This is the upright of a loudspeaker stand, and also its sand tank. It stands between a floor plate and a top plate whose facing surfaces are 660 mm apart. A 6 mm thick steel plate will be welded flush into each end to close it and take the screws.

It must hold at least 4 kg of dry sand (1.6 kg per litre). Seen from the front it should be slim: 55 mm at most, because a trim ring is added round its foot. Depth is free up to 120 mm.

The worst load is a hand on the stand's top: 200 N straight down, 165 mm in front of the upright's axis. Mass at most 4.2 kg. It is used indoors, is seen from all sides and has to be matt black. We need 2,000 a year.

Sand volume and the narrow front decide the section; strength hardly matters. I take stock steel tube, S235, 100 × 50 mm with a 2.5 mm wall and the narrow side forward.

Between the end plates it holds 4.5 × 9.5 × 64.8 cm = 2.77 litres, or 4.4 kg of sand. An 80 × 50 tube would hold only 3.5 kg.

The hand bends it with 200 × 165 = 33,000 N mm. The section modulus is about 19,000 mm³, so the stress is about 2 MPa. The tube weighs 3.7 kg; a 3 mm wall would take it to about 4.4, over the limit.

The only cuts are the two ends, sawn square at 660 mm. They are ground flat once the end plates are welded in, and the whole is then powder coated. The welded seam goes in a narrow side, turned to the rear.

CAD program (CadQuery, mm):

```python
"""Column."""

import cadquery as cq

HEIGHT = 700
BASE_T = 6
COLUMN_W = 50
COLUMN_R = 3
COLUMN_D, WALL = 100, 2.5
TOP_T = 4
PAD_T = 1
POINT_L = 11
CONE_L = 18
BASE_Z = POINT_L + CONE_L
FOOT_Z = BASE_Z + BASE_T
PAD_Z = HEIGHT - PAD_T
TOP_Z = PAD_Z - TOP_T
COLUMN_L = TOP_Z - FOOT_Z

bore = (
    cq.Workplane("XY")
    .rect(COLUMN_W - 2 * WALL, COLUMN_D - 2 * WALL)
    .extrude(COLUMN_L)
    .edges("|Z")
    .fillet(COLUMN_R - WALL)
)

column = (
    cq.Workplane("XY")
    .rect(COLUMN_W, COLUMN_D)
    .extrude(COLUMN_L)
    .edges("|Z")
    .fillet(COLUMN_R)
    .cut(bore)
)

result = column
```
